A raked bar screen has a rail along each side frame, on which a roller holds the rake open; this rib supports the rail from below, and 120 are needed a year. Measure from the frame's inner wall and from the top of a guide track, 44 mm wide, that lies against the wall. The rail's underside is 225 mm up, and the rail covers 21 to 101 mm out. The roller presses down with 8.5 kN, centred 92 mm out. On the return it passes under the rail, with its pin's end 71 mm out. A cogwheel turns past from 56 mm out, up to 73 mm high. The place is wet, gritty and often under water.

Two things pass this rib, so its outline follows them. The foot is 35 mm wide up to a height of 100 mm. That leaves 21 mm beside the cogwheel and 27 mm over its teeth. Above, the edge slopes out to a head 56 mm wide, which backs the first 35 mm of the rail and stays 15 mm clear of the returning roller's pin.

The rail overhangs the head, because support right under the roller would block the way back.

It is laser-cut from 16 mm S235 as a flat piece with five straight edges, and welded to the wall, between track and rail. If one rib took the whole roller, the moment at the wall would be 8.5 kN × 92 mm = 0.78 kN m. Over a depth of 225 mm that is 6 MPa. The head works harder, because the roller presses 53.5 mm outside the middle of the 35 mm seat under the rail. If that seat alone held the rail, its outer edge would bear 8.5 kN × 53.5 mm / (16 mm × (35 mm)² / 6) + 8.5 kN / (16 mm × 35 mm) = 154 MPa, against a yield point of 235 MPa. The frame's flange, welded to the top of the rail, takes a part of this. It is painted with the frame.

CAD program (OpenSCAD, mm):

```openscad
// Rail rib. Stands on the guide tracks and carries the follower rail.
//
// Drawn lying flat: the origin is where wall and track top meet, y runs up, and x is negative away from the wall.

$fn = 96;

WEB_X = 1874;
FRAME_T = 8;
INSIDE_X = WEB_X - FRAME_T;
FRAME_TOP = 1070;
RIB_T = 16;
RIB_HEAD = 56;
RIB_WAIST = 100;
SHAFT_Z = 740;
INNER_T = 10;
STRIP_GAP = 30;
OUTER_T = 16;
STRIP_X = 1775;
RIB_X = STRIP_X + INNER_T + STRIP_GAP + OUTER_T;
TRACK = [44, 16];
TRACK_PLAY = 1;
GUIDE_D = 137;
TRACK_GAP = GUIDE_D + TRACK_PLAY;
TRACK_ZS = [SHAFT_Z - TRACK_GAP / 2 - TRACK[1], SHAFT_Z + TRACK_GAP / 2 + TRACK[1]];  // their outer faces
RAIL_T = 12;
RAIL_Z = FRAME_TOP - FRAME_T;

module rib() {
    top = RAIL_Z - RAIL_T - TRACK_ZS[1];
    linear_extrude(height = RIB_T)
        polygon([
            [0, 0],
            [0, top],
            [-RIB_HEAD, top],
            [RIB_X - INSIDE_X, RIB_WAIST],
            [RIB_X - INSIDE_X, 0]
        ]);
}

rib();
```
